A toothed belt links the screws of a router, and a smooth roller must press on its back to wrap it round the motor's pulley. Design that roller, without its bearing.

- Belt: T5, 6 mm wide, steel cords. Bent backward it needs a diameter of at least 30 mm. The toothed pulleys have flanges that guide it.
- Bearing: 608, 22 mm outside and 7 mm wide, centred on the belt. Its inner ring stands still on a 12 mm post, and the roller turns with the outer ring. Only the part of its side face beyond 18 mm diameter may be touched.
- The belt turns through about 80 degrees here. A pull of 100 N presses the roller with about 130 N.
- Room: 23 mm radius, up to the motor pulley's flange.
- Dusty indoor air.
- 240 a year.

The load turns round the roller's bore with every revolution, so a loose outer ring would creep. The seat is therefore bored to 21.972 to 21.993 mm, smaller than the 22 mm bearing, which is pressed in with retaining compound.

The outside is 30 mm, the tightest backward bend that the belt allows, and well inside the 23 mm radius. The roller is 9 mm wide, which leaves 1.5 mm beside the belt on each edge. It needs no flanges, since the pulleys guide the belt.

One shoulder, 1 mm thick with an 18 mm bore, stops the bearing. It touches the outer ring only and clears the 12 mm post by 3 mm all round. I turn it from 6061 bar, with the seat, shoulder and outside in one chucking so that it runs true.

CAD program (CadQuery, mm):

```python
"""Idler."""

import cadquery as cq

LEAD_IN, RING_EDGE = 0.4, 0.3  # chamfers
BEARING_608 = (8, 22, 7, 12.5)
BEARING_D = BEARING_608[1]
IDLER_PRESS = 0.02
SHOULDER_D = 18  # touches a 608's outer ring only
IDLER_D = 30
IDLER_W = 9

IDLER_SEAT = BEARING_D - IDLER_PRESS  # bored to a fit; the bearing's seat to 21.972-21.993, not H7

idler = (
    cq.Workplane("XY")
    .circle(IDLER_D / 2)
    .extrude(IDLER_W)
    .faces(">Z")
    .workplane()
    .cboreHole(SHOULDER_D, IDLER_SEAT, IDLER_W - 1)
)
idler = idler.faces("<Z").edges().chamfer(RING_EDGE)
idler = idler.faces(">Z").edges(cq.selectors.RadiusNthSelector(-1)).chamfer(RING_EDGE)
idler = idler.faces(">Z").edges(cq.selectors.RadiusNthSelector(0)).chamfer(LEAD_IN)

result = idler
```
